A robot vacuum's drive wheel needs an axle that joins it to the last gear of its gearbox. Each machine has two, so 120,000 a year.

Along the axle, from the gearbox's motor wall: a blind clearance hole up to 6.5 mm; a bush with a 3 mm bore from 6.5 to 10.5; a plastic gear from 10.7 to 16.8; a second bush with a 4 mm bore from 21 to 25; the plastic wheel hub from 25.3 to 36. Nothing may stand out past 38. The axle goes in last, from the wheel's side, with the hub already on it.

The tyre's middle is at 29.9 and carries 9.8 N. The torque from gear to hub is 0.09 N m, or 0.3 N m when jammed. Both plastic parts must hold without keys or extra screws, and the hub must not come off outward. Grease at one end, damp dust at the other.

Going in from one side, the axle has to grow step by step toward the wheel: 3 mm for the inner bush, 3.5 mm for the gear, 4 mm for the outer bush, then a hexagon and a head. That is a natural shape for cold heading, which wastes hardly any steel and suits 120,000 a year. The steel is C10C, zinc plated against the damp.

The middle step is knurled and bites into the gear. The hexagon, 5 mm across flats and 8 mm long, drives the hub. The head, 7.5 mm wide, keeps the hub on and ends at 37.5.

Strength is ample. A jammed wheel twists the 3.5 mm step with 300 N mm, or 36 MPa. The tyre's load acts 6.9 mm outside the middle of the outer bush: 9.8 x 6.9 / 6.1 = 11 MPa in bending. The journals are 0.04 mm under size so that they run freely in the bushes.

The model, in CadQuery:

```python
"""Axle."""

import math

import cadquery as cq

AXLE_STEPS = [(3, 5, 10.6), (3.5, 10.6, 17), (4, 17, 28)]  # diameter, from, to
AXLE_HEX, AXLE_NECK, AXLE_HEAD_D, AXLE_END = 5, 36, 7.5, 37.5


def axle_steps():
    """Half section of the axle's round steps, from the tip; the middle step is knurled."""
    (d0, z0, z1), (d1, _, z2), (d2, _, z3) = AXLE_STEPS
    r0, r1, r2 = d0 / 2 - 0.02, d1 / 2, d2 / 2 - 0.02
    return [(0, z0), (r0 - 0.3, z0), (r0, z0 + 0.3), (r0, z1), (r1, z1 + 0.5), (r1, z2), (r2, z2 + 0.5), (r2, z3 - 0.8), (AXLE_HEX / 2, z3)]


turned = (
    cq.Workplane("XZ")
    .polyline([
        *axle_steps(),
        (AXLE_HEX / 2 - 0.2, AXLE_NECK),
        (AXLE_HEAD_D / 2, AXLE_NECK),
        (AXLE_HEAD_D / 2, AXLE_END - 0.4),
        (AXLE_HEAD_D / 2 - 0.4, AXLE_END),
        (0, AXLE_END),
    ])
    .close()
    .revolve(360, (0, 0), (0, 1))
)

hexagon = (
    cq.Workplane("XY", origin=(0, 0, AXLE_STEPS[2][2]))
    .polygon(6, AXLE_HEX / math.cos(math.pi / 6))
    .extrude(AXLE_NECK - AXLE_STEPS[2][2])
)

result = turned.union(hexagon)
```
